The deck carries a tape drive's whole mechanism. Datum: x from the cartridge's middle, y from the case front, z from the drive's underside. Room: x -61.7 to 82.7, y 9.8 to 212.2.

- Cartridge, 105.4 x 102: centred at (0, 63), underside at z 10.9, locating holes at (±45, 18).
- Its tray, sides at x ±54.2: 3 mm pins start at y 23 and 51, z 26.5, and go 22 back, then 6 down. A slider runs outside x ±57. Its rack meshes with a gear at (66.15, 51.5), whose motor-driven worm lies along y at x 75.15, z 13.7, with its front end at y 48.1.
- Reel motors, 52 across, rotors 26: below, at (0, 63) and (-12, 163), tops at z 6.9.
- Roller pins, 3 mm: (58.2, 115.7), (64, 134), (64, 158), (50, 173). Bearings start at z 13.25; inner rings are 4.3 across, outer rings 4.5 inside.
- Threader plate: underside at z 31.7.

A hand may push the cartridge back with 40 N. Milling is three-axis. 20,000 a year.

Cartridge, rollers and threader must agree in height, so one piece should hold them all. At this volume that is an A380 die casting, with 0.3 mm of stock on the faces that are then milled.

The plate is 1.8 mm thick. Every wall, post and window draws along z, so two clampings reach all machined faces.

Two upright guides, 2.2 mm thick at the root, stand between tray and slider with 0.3 mm to each. Their ledges carry the tray's pins back, and 3.2 mm slots let them down. A push on the lowered tray acts along the guides, their stiff direction. On the ledges the guides don't stop the pins: there slider, rack, gear and worm pass the 40 N to a 3 mm steel pin, pressed into the deck in front of the worm. The worm's axis is 5 mm above the plate, so the pin bends with 40 x 5 = 200 N mm, or 75 MPa, which steel stands easily.

Four posts seat the cartridge; the front two have pointed pins for its locating holes. Milled 52.1 mm recesses centre the motors. Each roller post ends in a 4.2 mm shoulder, 0.4 mm high, so that it touches only the bearing's inner ring.

The part in FreeCAD (millimetres):

```python
"""Deck. z = 0 lies 11.5 mm below the drive's underside."""

import math
import FreeCAD as App
import Part
from FreeCAD import Vector

STEEL, THIN = 1, 0.8  # sheet gauges
FLOOR_Z = 6.5
STAND_OFF = 4
DRIVE_X, DRIVE_W, DRIVE_H, DRIVE_FRONT, DRIVE_REAR = 10.5, 146, 41.3, 9.8, 213
DRIVE_Z = FLOOR_Z + STEEL + STAND_OFF
DRIVE_LEFT, DRIVE_RIGHT, DRIVE_TOP = DRIVE_X - DRIVE_W / 2, DRIVE_X + DRIVE_W / 2, DRIVE_Z + DRIVE_H
DIMPLE_H = 1.6
LID_SCREWS = [(75.2, 28), (-53.5, 121), (-53.5, 204), (74.5, 204)]
DECK_Z, DECK_T, BOARD_T, BOSS_Z = 20.2, 1.8, 1.6, 16.2
DECK_UNDER, BOARD_Z = DECK_Z - DECK_T, DRIVE_Z + THIN + DIMPLE_H
BOARD_SCREWS = [(-22, 17), (68, 19), (-46, 109), (46, 104), (-48, 194), (67, 200)]
FLEX_SLOT = (41, 131, 24, 3)  # the flat cables pass through deck and board, to sockets underneath
PLUGS = {"panel": (69, 37), "loader": (66.4, 80), "threader": (-50, 134), "stepper": (17, 131), "supply reel": (0, 96), "take-up reel": (-12, 130),
         "host": (35, 203), "service": (-11, 207), "transformer": (2, 203), "memory reader": (30, 21)}
SLIDER_EYES, HEAD_EYE, REEL_EYE, PROTECT_EYE = [(59.4, 15), (59.4, 43)], (67, 146), (20, 186), (-37, 16)  # optical sensors
CARTRIDGE_EYE = (17, 91.6)  # it looks past the tray's floor, and sees the cartridge only in the last millimetre before the stops
DECK_WINDOWS = [(*PLUGS["panel"], 14, 9), (*PLUGS["loader"], 6, 11), (*PLUGS["threader"], 13, 14), (*FLEX_SLOT[:3], 5), (17, 205, 86, 22),
                (*PLUGS["memory reader"], 20, 14), (*CARTRIDGE_EYE, 6, 2), (*HEAD_EYE, 5.4, 7.4), (-51.7, 32, 5, 9), (51.7, 32, 5, 9)]
STOCK = 0.3  # on faces that are milled
CARTRIDGE_H = 21.5
CARTRIDGE_Y = 63
LEADER_PIN = (49.2, 107)
PULL_IN, DROP, RAMP, OVERTRAVEL = 22, 6, 13, 0.9  # the tray sinks on below the seated cartridge, so that its springs clamp it
STROKE = PULL_IN + RAMP
TRAY_Z = 27.5
PINS_Y = (23, 51)
PIN_Z = 38
PIN_D = 3
GUIDE_X, GUIDE_T, GUIDE_Y, SLIDER_X, SLIDER_FRONT, SLIDER_REAR = 55.6, 2.2, (14, 84), 57, 12, 55
SEAT_Z, SEAT_D, LOCATOR_D = TRAY_Z - DROP + OVERTRAVEL, 6, 3.6
TAPE_Z = SEAT_Z + CARTRIDGE_H / 2
SEATS = [(x, y) for y in (18, 98) for x in (-45, 45)]
MODULE = 0.6
WORM_D = 7.2
WORM_L = 13
WORM_START = 3.4
MESH = 13
LOAD_TEETH = 18
LOAD_BORE = 5.2
RACK_X = 60.75
LOAD_GEAR, LOAD_GEAR_Z, LOAD_GEAR_H = (RACK_X + MODULE * LOAD_TEETH / 2, 51.5), 19.4, 7.8
MOTOR_W = 12
MOTOR_H = 10
MOTOR_HOLES = 9
MOTOR_WALL = 1.8
SUPPLY_REEL, TAKE_UP = (0, CARTRIDGE_Y), (-12, 163)
CAN_D = 52
CAN_HOLES = 22
CAN_SEAT_D = 52.1
ROTOR_D = 26
ROLLERS = [(58.2, 115.7), (64, 134), (64, 158), (50, 173)]  # the tape leaves the cartridge sideways, in front of the first
ROLLER_L = 15.2
ROLLER_POST = 6.5
BEARING_FLANGE = 0.8
SHOULDER_D = 4.2
SHOULDER_H = 0.4
HEAD_Y = 146
CARRIAGE_FOOT = 21
STEPPER, HEAD_GUIDE, HEAD_FORK, STEPPER_HOLES = (44.3, HEAD_Y), (53.8, HEAD_Y), (51.8, HEAD_Y + 15), 16
STEPPER_SCREWS = [(STEPPER[0], HEAD_Y + i * STEPPER_HOLES / 2) for i in (-1, 1)]
PLATE_Z = 43.2
PLATE_T = 2.3
TRACK_W = 3.3
PLATE_SCREWS, RAIL_POST = [(77, 107), (44.5, 118.5), (-44, 121), (-44, 204), (72, 192), (40, 166)], (66.2, 26)
ARM_AT = (30, 141)
PARK_ANGLE = -42
JOIN_ANGLE = -38
PLATE_TOP = PLATE_Z + PLATE_T
PEG_AT = 9
PEG_WAY = 188
SWING = 60
LAG = 1.5
FORK_Z = (1.5, 2.95)
FORK_T = 2
REST_D = 2.4
SPRING_PEG = (79.5, 121.5)
SPRING_Z = 21.5
LOAD_MOTOR = Vector(LOAD_GEAR[0] + (MODULE * LOAD_TEETH + WORM_D) / 2, LOAD_GEAR[1] + MESH, DECK_Z + MOTOR_H / 2)
THRUST_PIN = LOAD_MOTOR.x, LOAD_MOTOR.y - WORM_START - WORM_L - 0.05 - PIN_D / 2  # takes a hand's push on the cartridge
UP = Vector(0, 0, 1)


def polar(centre, radius, angle):
    return centre[0] + radius * math.cos(math.radians(angle)), centre[1] + radius * math.sin(math.radians(angle))


def bearing_of(a, b):
    return math.degrees(math.atan2(b[1] - a[1], b[0] - a[0]))


def three_round(centre, radius, first=0):
    return [polar(centre, radius, first + 120 * k) for k in range(3)]


ARM_L = math.dist(ARM_AT, TAKE_UP)
PARK, JOIN = polar(ARM_AT, ARM_L, PARK_ANGLE), polar(ARM_AT, ARM_L, JOIN_ANGLE)
HEADING = bearing_of(LEADER_PIN, PARK)
PEG_HOME = polar(PARK, PEG_AT, HEADING + PEG_WAY)
GROOVE_WAY = bearing_of(PEG_HOME, JOIN)
REST_WAY = GROOVE_WAY + SWING + LAG
REST_STOP = polar(polar(PARK, -8, REST_WAY), FORK_T + REST_D / 2 + 0.05, REST_WAY - 90)
CAN_SCREWS = three_round(SUPPLY_REEL, CAN_HOLES, 90) + three_round(TAKE_UP, CAN_HOLES, 90)
ROLLER_SEAT, LID_SEAT, LOAD_TOP = TAPE_Z - ROLLER_L / 2 - BEARING_FLANGE, DRIVE_TOP - THIN - DIMPLE_H, LOAD_GEAR_Z + LOAD_GEAR_H + 0.2
DECK_HOLES = {  # places, mouth, depth upward and size
    "guide pins": (ROLLERS + [HEAD_GUIDE, HEAD_FORK, THRUST_PIN], BOSS_Z, ROLLER_SEAT - BOSS_Z, PIN_D - 0.03), "retractor": ([PARK], BOSS_Z, DECK_Z - BOSS_Z, PIN_D + 0.2),
    "board and stepper": (BOARD_SCREWS + STEPPER_SCREWS, BOARD_Z + BOARD_T, DECK_Z - BOARD_Z - BOARD_T, 2),
    "lid": (LID_SCREWS, LID_SEAT, -5, 2), "cam plate": (PLATE_SCREWS, PLATE_Z, -5, 2), "rail": ([RAIL_POST], PLATE_TOP, -5, 2),
    "loader gear": ([LOAD_GEAR], LOAD_TOP, -5.5, 2.5)}


def slab(x0, x1, y0, y1, root, tip, draft):
    """A drafted block, to size at its root."""
    x0, x1 = sorted((x0, x1))
    inset = abs(tip - root) * math.tan(math.radians(draft))
    low, high = (0, inset) if tip > root else (inset, 0)
    wedge = Part.makeWedge(x0 + low, min(root, tip), -y1 + low, -y1 + high, x0 + high,
                           x1 - low, max(root, tip), -y0 - low, -y0 - high, x1 - high)
    return wedge.rotated(Vector(0, 0, 0), Vector(1, 0, 0), 90)  # a wedge narrows along y


def posts(points, root, tip, d, draft=1.5):
    """Drafted round posts, d across at the tip."""
    wide, height = d / 2 + abs(tip - root) * math.tan(math.radians(draft)), abs(tip - root)
    r0, r1 = (wide, d / 2) if tip > root else (d / 2, wide)
    return [Part.makeCone(r0, r1, height, Vector(x, y, min(root, tip))) for x, y in points]


def holes(points, z0, z1, d):
    return [Part.makeCylinder(d / 2, abs(z1 - z0), Vector(x, y, min(z0, z1))) for x, y in points]


def motor_wall(motor, foot):
    """Upright wall with notches for a gear motor's boss and screws."""
    wall = slab(-MOTOR_W / 2 - 1.2, MOTOR_W / 2 + 1.2, 0, MOTOR_WALL, foot - motor.z, 2, draft=0.6)
    for x, w in ((0, 4.2), (-MOTOR_HOLES / 2, 1.8), (MOTOR_HOLES / 2, 1.8)):
        a, b, rise = Vector(x - w / 2, 0, 0), Vector(x + w / 2, 0, 0), Vector(0, 0, 4)
        arc = Part.Arc(a, Vector(x, 0, -w / 2), b).toShape()
        outline = Part.Wire([arc] + Part.makePolygon([b, b + rise, a + rise, a]).Edges)
        wall = wall.cut(Part.Face(outline).extrude(Vector(0, MOTOR_WALL, 0)))
    return wall.rotated(Vector(0, 0, 0), UP, 180).translated(motor)


def rings(points, z, bore, outside, height):
    return [outer.cut(inner) for outer, inner in zip(holes(points, z, z + height, outside), holes(points, z, z + height, bore))]


def window(x, y, w, l, depth, draft=3):
    """A drafted opening with round corners, to size at the deck's top."""
    r, inset = min(w, l, 10) / 5, depth * math.tan(math.radians(draft))
    parts = []
    for across, along, angle in ((w, l - 2 * r, 0), (l, w - 2 * r, 90)):
        top, bottom = across / 2, across / 2 - inset
        outline = Part.makePolygon([Vector(-top, -along / 2, 0), Vector(top, -along / 2, 0), Vector(bottom, -along / 2, -depth),
                                    Vector(-bottom, -along / 2, -depth), Vector(-top, -along / 2, 0)])
        bar = Part.Face(outline).extrude(Vector(0, along, 0))
        parts.append(bar.rotated(Vector(0, 0, 0), UP, angle))
    for k, (i, j) in enumerate(((1, 1), (-1, 1), (-1, -1), (1, -1))):
        corner = Part.makeCone(r - inset, r, depth, Vector(0, 0, -depth), UP, 90)
        parts.append(corner.rotated(Vector(0, 0, 0), UP, 90 * k).translated(Vector(i * (w / 2 - r), j * (l / 2 - r), 0)))
    return parts[0].fuse(parts[1:]).removeSplitter().translated(Vector(x, y, DECK_Z))


machined = True

left, right, rear = DRIVE_LEFT + THIN + 0.3, DRIVE_RIGHT - THIN - 0.3, DRIVE_REAR - THIN - 0.4
ledge, horn, sump = PIN_Z - PIN_D / 2, PIN_Z + 2.5, PIN_Z - DROP - PIN_D / 2 - 0.4
stock = 0 if machined else STOCK

deck = slab(left, right, DRIVE_FRONT, rear, DECK_UNDER, DECK_Z, draft=1)
for x in (left + 1.2, right - 1.2):  # side ribs
    deck = deck.fuse(slab(x - 1.2, x + 1.2, DRIVE_FRONT, rear, DECK_UNDER, DECK_UNDER - 4, draft=3))
for x in (-GUIDE_X, GUIDE_X):  # loader guides
    deck = deck.fuse(slab(x - GUIDE_T / 2, x + GUIDE_T / 2, *GUIDE_Y, DECK_Z, horn, draft=1))
for start, y in zip((DRIVE_FRONT, PINS_Y[1] - PIN_D / 2 - 0.3), PINS_Y):  # ledge, then the upright slot
    slot, half = y + PULL_IN, TRACK_W / 2 - 0.05
    track = [(start - 0.1, horn), (start, ledge), (slot - half - 0.1, ledge), (slot - half, sump), (slot + half, sump), (slot + half + 0.15, horn)]
    outline = Part.makePolygon([Vector(-SLIDER_X, v, z) for v, z in track + track[:1]])
    deck = deck.cut(Part.Face(outline).extrude(Vector(2 * SLIDER_X, 0, 0)))
for side in (-1, 1):  # the slider's front stops
    deck = deck.fuse(slab(side * SLIDER_X, side * (SLIDER_X + 2), DRIVE_FRONT + 0.2, SLIDER_FRONT, DECK_Z, DECK_Z + 3, draft=1))
deck = deck.fuse(slab(SLIDER_X - 1.5, SLIDER_X + 1.2, SLIDER_REAR + STROKE, SLIDER_REAR + STROKE + 3, DECK_Z, DECK_Z + 3, draft=1))  # and its rear stop, beside the rack
deck = deck.fuse(posts(SEATS, DECK_Z, SEAT_Z + STOCK, SEAT_D))
deck = deck.fuse(posts(SEATS[:2], SEAT_Z + STOCK, SEAT_Z + 3, 1.2, draft=28))  # pointed pins that locate the cartridge
for x, y, length in ((-8, LID_SCREWS[1][1], 92), (-43, LID_SCREWS[2][1], 24)):  # cross ribs
    deck = deck.fuse(slab(x - length / 2, x + length / 2, y - 1, y + 1, DECK_Z, DECK_Z + 2.5, draft=3))
deck = deck.fuse(
    posts(LID_SCREWS, DECK_Z, LID_SEAT, 4.8)
    + posts(PLATE_SCREWS, DECK_Z, PLATE_Z + stock, 4.8)
    + posts([RAIL_POST], DECK_Z, PLATE_TOP + stock, 4.8)
    + posts(ROLLERS, DECK_Z, ROLLER_SEAT + stock, ROLLER_POST)
).removeSplitter()
roots = App.BoundBox(left + 1, SEATS[2][1] - 4, DECK_Z - 0.01, right - 1, rear - 4, DECK_Z + 0.01)
deck = deck.makeFillet(0.6, [edge for edge in deck.Edges if roots.isInside(edge.CenterOfMass)])
deck = deck.fuse(
    posts([SPRING_PEG], DECK_Z, SPRING_Z + 1.5, 1.8)
    + posts([REST_STOP], DECK_Z, DECK_Z + FORK_Z[1], REST_D)
    + posts([HEAD_GUIDE, HEAD_FORK], DECK_Z, CARRIAGE_FOOT, 6.5)
    + posts(DECK_HOLES["guide pins"][0] + STEPPER_SCREWS, DECK_UNDER, BOSS_Z, 6, draft=5)
    + posts([PARK], DECK_UNDER, BOSS_Z + 0.8, 6, draft=5)
    + posts(BOARD_SCREWS, DECK_UNDER, BOARD_Z + BOARD_T, 5.2, draft=5)
    + posts([SUPPLY_REEL, TAKE_UP], DECK_UNDER, DECK_UNDER - 1, CAN_D + 3.4, draft=10)  # rims that centre the reel motors
)
deck = deck.cut(posts([SUPPLY_REEL, TAKE_UP], DECK_UNDER - 1, DECK_UNDER - STOCK, CAN_SEAT_D - 2 * STOCK, draft=3))
gear_boss = posts([LOAD_GEAR], DECK_UNDER, LOAD_GEAR_Z - DECK_T, 15.5, draft=20)[0]
gear_boss = gear_boss.rotated(Vector(*LOAD_GEAR, 0), UP, bearing_of(LOAD_GEAR, THRUST_PIN))  # the cone's seam vanishes in the thrust pin's boss
deck = deck.fuse(gear_boss)
deck = deck.cut(posts([LOAD_GEAR], DECK_Z, LOAD_GEAR_Z, 13, draft=3))
deck = deck.fuse(posts([LOAD_GEAR], LOAD_GEAR_Z, LOAD_TOP, LOAD_BORE - 0.3, draft=0.6))
deck = deck.fuse(motor_wall(LOAD_MOTOR, DECK_Z))
depth = DECK_T + STOCK
for points, r in (([SUPPLY_REEL, TAKE_UP], ROTOR_D / 2 + 1), (SLIDER_EYES, 2), ([PROTECT_EYE, REEL_EYE], 2.5)):
    deck = deck.cut([Part.makeCone(r - depth * math.tan(math.radians(3)), r, depth, Vector(x, y, DECK_Z - depth)) for x, y in points])
for x, y, w, l in DECK_WINDOWS:
    deck = deck.cut(window(x, y, w, l, depth))
if machined:
    deck = deck.cut(holes([SUPPLY_REEL, TAKE_UP], DECK_UNDER - 1, DECK_UNDER, CAN_SEAT_D))
    deck = deck.cut(holes(SEATS[2:], SEAT_Z, SEAT_Z + STOCK, SEAT_D + 1))
    for points, z, d in ((SEATS[:2], SEAT_Z, LOCATOR_D), (ROLLERS, ROLLER_SEAT - SHOULDER_H, SHOULDER_D)):
        deck = deck.cut(rings(points, z, d, ROLLER_POST + 1, 2))
    for points, mouth, rise, d in DECK_HOLES.values():
        deck = deck.cut(holes(points, mouth, mouth + rise, d))
    deck = deck.cut(holes(CAN_SCREWS, DECK_UNDER, DECK_Z, 2.2))
    deck = deck.cut([Part.makeCone(0, 4.5 / 2, 4.5 / 2, Vector(x, y, DECK_Z - 4.5 / 2)) for x, y in CAN_SCREWS])

result = deck.removeSplitter()
Part.show(result)
```
